A water-quality sonde screws into this upper cap of a flow cell, and the pumped water leaves through its side. Depths in mm, down from the top face:

- Sonde: its shoulder rests on the face. It needs a smooth 38.5 bore to 8 for its own O-ring, then 1-7/16-12 UN thread to 23.8, which it fills. Its 33 mm sensors hang below.
- Outlet coupling: taper R1/4, radial, axis at 27, bore 6.4, nipple tip 25.3 from the cell's axis. Only ISO 7 pipe taps are at hand.
- Tube: bore 38.1, end face at 43.5. The 45 nose carries a 2 mm O-ring on a 41.9 groove, centred at 51.5.
- Locking ring, 68 across: internal thread 2-1/4-12 UN from 44.1 to 57.8. A retaining ring starts at 59.85.

1,000 a year, no moulds. It holds 1.7 bar (273 N on the tube joint), is gripped by wet hands, must let air out first and put no metal in the water.

Air decides the inside. The outlet's bore has its crown at 27 - 3.2 = 23.8 mm, exactly where the sonde's thread ends, so the chamber's 38.1 mm bore starts there and the sonde leaves no room for air above it, apart from about 0.2 mL in the tapped hole.

I turn the cap from PVC bar, bored through, and drill and tap the port afterwards. The 68 mm grip leaves a 15 mm wall at the port, enough for at least 11 mm of full Rp1/4 thread. The price is that the tapped hole cuts into the last 3.4 mm of the sonde's thread on that side.

Both seals get a 15° lead-in, 2.5 mm long, so that O-rings are squeezed gradually. The tube's socket is 45.2 mm, which gives 17% squeeze. The spigot's thread is 56.95 mm, 0.2 mm under nominal, and ends in a 3.3 mm relief. A diamond knurl covers the grip.

CAD program (FreeCAD, mm):

```python
"""Top, drawn upside down: z = 0 is its top face, and z runs down, past the seam with the locking ring at TOP_L."""

import math
import FreeCAD as App
import Part
from FreeCAD import Vector

CAP_D = 68
KNURL_TEETH, KNURL_RISE, KNURL_DEPTH = 148, 2.1, 0.15  # diamonds round the grip, their length, and how deep they are pressed; their raised points are left off
BEVEL = 3.2
EDGE = 0.3
TOP_L = 43.5
UNION_D = 57.15
SPIGOT_D, SPIGOT_L = UNION_D - 0.2, 13  # its thread is cut small, to run freely with silt on it
RELIEF_W = 3.3
SPIGOT_RELIEF_D = 54.1
THREAD_LEAD = 1.4
SOCKET_D = 45.2
LEAD_L, LEAD_ANGLE = 2.5, 15  # lead-in for the O-rings of tube and sonde
SONDE_D = 36.5
SONDE_SEAL_D, SONDE_SEAL_L = 38.5, 8  # takes the sonde's own O-ring
PORT_D = 13.16
PORT_DRILL, PORT_RUN_OUT = 11.5, 2.5  # the drill, and how far it goes past the tap
OUTLET_THREAD = 20
PORT_SINK = 15  # across the countersink at the grip's crown
OUTLET_AT = 16.5  # from the top's seam
BORE = 38.1
FLOW_D = 6.4
KNURL_D = CAP_D - 0.04  # over the diamonds' points
SONDE_DEPTH = TOP_L - OUTLET_AT - FLOW_D / 2  # the sonde fills its thread down to the crown of the outlet's bore, so that air leaves
LEAD_R = LEAD_L * math.tan(math.radians(LEAD_ANGLE))
PORT_POINT = PORT_DRILL / 2 / math.tan(math.radians(59))


def rim(piece, d, z):
    """The round edge of diameter d at height z."""
    return [e for e in piece.Edges if isinstance(e.Curve, Part.Circle)
            and abs(2 * e.Curve.Radius - d) < 0.01 and abs(e.Curve.Center.z - z) < 0.01]


def knurled(piece, start, end):
    """The piece with a diamond knurl on its grip, which runs out through the chamfers at z = start and end."""
    rows = math.ceil((end - start + 2 * KNURL_DEPTH) / (KNURL_RISE / 2))
    levels = [start - CAP_D, *(start - KNURL_DEPTH + row * KNURL_RISE / 2 for row in range(rows + 1)), end + CAP_D]

    def corner(step, row):
        """Points and pits take turns, round the grip and along it."""
        r = KNURL_D / 2 - KNURL_DEPTH * ((step + row) % 2)
        angle = math.pi * step / KNURL_TEETH
        return Vector(r * math.cos(angle), r * math.sin(angle), levels[row])

    faces = []
    for row in range(len(levels)):
        for step in range(row % 2, 2 * KNURL_TEETH, 2):
            for side in (-1, 1):
                for beside in (row - 1, row + 1):
                    if 0 <= beside < len(levels):
                        point = corner(step, row)
                        faces.append(Part.Face(Part.makePolygon([point, corner(step + side, row), corner(step, beside), point])))
    for row in (0, len(levels) - 1):
        points = [corner(step, row) for step in range(2 * KNURL_TEETH)]
        faces.append(Part.Face(Part.makePolygon(points + points[:1])))
    bar = Part.makeSolid(Part.makeShell(faces))
    swarf = Part.makeCylinder(CAP_D / 2, 4 * CAP_D, Vector(0, 0, -2 * CAP_D)).cut(piece)
    return bar.cut(swarf)


def cap_blank(length):
    """The cap's blank: grip from z = 0, threaded spigot, and the socket for the tube."""
    end = length + SPIGOT_L
    cap = Part.makeCylinder(CAP_D / 2, length)
    cap = cap.fuse(Part.makeCylinder(SPIGOT_RELIEF_D / 2, RELIEF_W, Vector(0, 0, length)))
    cap = cap.fuse(Part.makeCylinder(SPIGOT_D / 2, SPIGOT_L - RELIEF_W, Vector(0, 0, length + RELIEF_W))).removeSplitter()
    cap = cap.cut(Part.makeCylinder(SOCKET_D / 2, SPIGOT_L, Vector(0, 0, length)))
    cap = cap.cut(Part.makeCone(SOCKET_D / 2, SOCKET_D / 2 + LEAD_R, LEAD_L, Vector(0, 0, end - LEAD_L)))
    cap = cap.makeChamfer(BEVEL, rim(cap, CAP_D, 0))
    cap = cap.makeChamfer(EDGE, rim(cap, CAP_D, length))
    cap = cap.makeChamfer(THREAD_LEAD, rim(cap, SPIGOT_D, end))
    return cap


def port_hole(z, tapped):
    """A side port toward +x: countersink, thread, and the tap drill's hole with its point."""
    drilled = tapped + PORT_RUN_OUT
    # the countersink runs on 1 mm past the grip's crown
    profile = [(0, 1), (0, -drilled - PORT_POINT), (PORT_DRILL / 2, -drilled), (PORT_DRILL / 2, -tapped), (PORT_D / 2, -tapped),
               (PORT_D / 2, (PORT_D - PORT_SINK) / 2), (PORT_SINK / 2 + 1, 1), (0, 1)]
    face = Part.Face(Part.makePolygon([Vector(x, 0, y) for x, y in profile]))
    hole = face.revolve(Vector(0, 0, 0), Vector(0, 0, 1), 360)
    hole.Placement = App.Placement(Vector(CAP_D / 2, 0, z), App.Rotation(Vector(0, 1, 0), 90))
    return hole


blank, outlet = cap_blank(TOP_L), port_hole(TOP_L - OUTLET_AT, OUTLET_THREAD)
top = blank.cut(Part.makeCylinder(SONDE_D / 2, TOP_L))
top = top.cut(Part.makeCylinder(SONDE_SEAL_D / 2, SONDE_SEAL_L))
top = top.cut(Part.makeCone(SONDE_SEAL_D / 2 + LEAD_R, SONDE_SEAL_D / 2, LEAD_L))
top = top.cut(Part.makeCylinder(BORE / 2, TOP_L - SONDE_DEPTH, Vector(0, 0, SONDE_DEPTH)))
top = top.cut(outlet)

result = knurled(top, BEVEL, TOP_L)
Part.show(result)
```
